- Lights the identity mark near a wafer's rim from the camera's side, while the camera looks through between two LED fields.
- Datum: inner corner of the supporting arm, 1.2 mm above the sight line. X runs to the wafers, Y away from the arm's side flange, Z up.
- Arm: flange holes for M3 at X 11.5, Z -35, -11, 13 and 37. Its back wall closes the shell, with a 4 mm lead bore at Y 5, Z 28.5.
- Sight line: from the back wall at Y 18.3 towards +X and +Y, at 43° to the wafer faces; the arm's opening for it is 20 mm high, with its middle at Z 0.
- Two LED boards, 17.1 x 27.6 x 0.8 mm, each with nine 3 mm LEDs and two screws, go above and below it.
- Wafer rims at X 20.5, to be cleared by 0.5 mm; a guard begins at Y 34.5.
- 50 N knocks at the lower end; isopropanol; 60 a year.

The mark shows only if polished silicon throws the light away from the camera, so the LEDs must shine from the camera's side. The front is therefore slanted, its normal 40° from the wafer faces and within 3° of the sight line.

The shell is milled from black acetal, which swallows stray light; the slanted cuts are made on an angle plate. It is 16.5 mm deep and so stays 4 mm from the rims.

A notch 20 mm high runs through along the face's normal, open towards the guard. The spine left beside it joins the two halves. The board pockets open to the back, where the arm covers them, and a 1.2 mm wall parts each from the window. In front of the boards 5 mm of acetal remains, with a 4 mm hole for each LED.

A groove in the side, 4 mm wide, brings the lower board's leads up past the window to the arm's bore.

The part in OpenSCAD (millimetres):

```openscad
// Lamp shell. The brief's datum lies at [LAMP_SPLIT, LAMP_FLANGE, OPTIC_Z];
// x and y run against the brief's X and Y, and z is up in both.

$fn = 96;
eps = 0.01;

LIFT = 76;  // the origin's height over the lowest point of the lamp
OPTIC_Z = -33.5;
LAMP_FRONT = -38;
LAMP_SPLIT = -21.5;
LAMP_NOSE = 12;
LAMP_FACE = 27;
LAMP_FLANGE = 43.5;
LAMP_SIDE = 47.5;
LAMP_TOP = 12;
LAMP_BROW = 8;
LAMP_R = 2;
LED_ANGLE = 40;
WINDOW = 20;
WINDOW_R = 2.7;
BEAM_WIRE_Z = -5;
LAMP_SCREWS = [for (k = [0:3]) [-33, OPTIC_Z + 1 + 24 * (k - 1.5)]];
LED_FIRST = 13.3;  // leaves a wall between the boards and the window
// for clear 3 mm LEDs, 120 degrees wide
LED_COLUMN = 11.2;
LED_ACROSS = 3.8;
LED_PITCH = 4.6;
LED_HOLE = 4;
LEDS = [for (row = [0:5]) for (side = row % 2 == 1 ? [0] : [-1, 1])
    [LED_COLUMN + side * LED_ACROSS, LED_FIRST + row * LED_PITCH]];
LED_DEPTH = 5;
LED_BOARD = [0.7, 17.8, 11.4, 39];  // x0, x1, y0, y1
LED_SCREWS = [for (row = [1, 5]) [3.3, LED_FIRST + row * LED_PITCH]];
LED_PILOT = [1.3, 3.7];  // diameter, depth
LED_LEADS = [3.3, LED_FIRST + 3 * LED_PITCH];
LINK_X = -27;
LINK_Z = [-10, OPTIC_Z - LED_LEADS[1]];
LINK_W = 4;
LINK_DEPTH = 3;
// leads it into the arm's bore
LINK_MOUTH = [[LINK_X, -18], [LINK_X, LINK_Z[0]], [LAMP_SPLIT - 2, BEAM_WIRE_Z], [LAMP_SPLIT, BEAM_WIRE_Z]];
LINK_MOUTH_DEPTH = 7;

nose = LAMP_FRONT + (LAMP_FACE - LAMP_NOSE) * tan(LED_ANGLE);

module panel(x0, x1, y0, y1, radius) {
    offset(r = radius)
        translate([x0 + radius, y0 + radius])
            square([x1 - x0 - 2 * radius, y1 - y0 - 2 * radius]);
}

module groove(points, width) {
    for (i = [0:len(points) - 2])
        hull() {
            translate(points[i]) circle(d = width);
            translate(points[i + 1]) circle(d = width);
        }
}

// Cuts holes from the places along +z, opened by eps below them.
module holes(places, d, depth) {
    for (place = places)
        translate([place[0], place[1], -eps])
            cylinder(d = d, h = depth + eps);
}

// The lamp from the side, with its sloping brow.
module lamp_profile() {
    slope = atan2(LAMP_TOP - LAMP_BROW, LAMP_SPLIT - LAMP_FRONT);
    hull() {
        translate([LAMP_FRONT + LAMP_R, -LIFT + LAMP_R])
            circle(LAMP_R);
        translate([LAMP_FRONT + LAMP_R, LAMP_BROW + LAMP_R * tan(slope) - LAMP_R / cos(slope)])
            circle(LAMP_R);
        polygon([[LAMP_SPLIT - 1, -LIFT], [LAMP_SPLIT, -LIFT], [LAMP_SPLIT, LAMP_TOP]]);
    }
}

module body() {
    intersection() {
        translate([0, 0, -LIFT])
            linear_extrude(LIFT + LAMP_TOP)
                polygon([
                    [LAMP_FRONT, LAMP_FACE], [nose, LAMP_NOSE], [LAMP_SPLIT, LAMP_NOSE],
                    [LAMP_SPLIT, LAMP_FLANGE], [LAMP_FRONT, LAMP_FLANGE]
                ]);
        translate([0, LAMP_SIDE, 0])
            rotate([90, 0, 0])
                linear_extrude(LAMP_SIDE)
                    lamp_profile();
    }
}

// Window and LED boards, drawn on the sloping face with z pointing out of it.
module optics() {
    translate([0, 0, -30])
        linear_extrude(31)
            panel(0, 30, -WINDOW / 2, WINDOW / 2, WINDOW_R);
    for (side = [0, 1])
        mirror([0, side, 0]) {
            translate([0, 0, -30])
                linear_extrude(30 - LED_DEPTH)
                    panel(LED_BOARD[0] - 0.2, LED_BOARD[1] + 0.2,
                          LED_BOARD[2] - 0.2, LED_BOARD[3] + 0.2, LAMP_R + 0.2);
            translate([0, 0, -LED_DEPTH]) {
                holes(LEDS, LED_HOLE, LED_DEPTH + 1);
                holes(LED_SCREWS, LED_PILOT[0], LED_PILOT[1]);
                holes([LED_LEADS], 5, 2);
            }
        }
}

// Screw holes and wire channel, drawn on the side that meets the arm's flange, with z pointing into the shell.
module flange_cuts() {
    holes(LAMP_SCREWS, 3, 7);
    translate([0, 0, -eps]) {
        linear_extrude(LINK_DEPTH + eps)
            groove([for (z = LINK_Z) [LINK_X, z]], LINK_W);
        linear_extrude(LINK_MOUTH_DEPTH + eps)
            groove(LINK_MOUTH, LINK_W);
    }
    holes([[LINK_X, LINK_Z[1]]], LINK_W, 12);
}

difference() {
    body();
    translate([LAMP_FRONT, LAMP_FACE, OPTIC_Z])
        rotate([90, 0, LED_ANGLE - 90])
            optics();
    translate([0, LAMP_FLANGE, 0])
        rotate([90, 0, 0])
            flange_cuts();
}
```
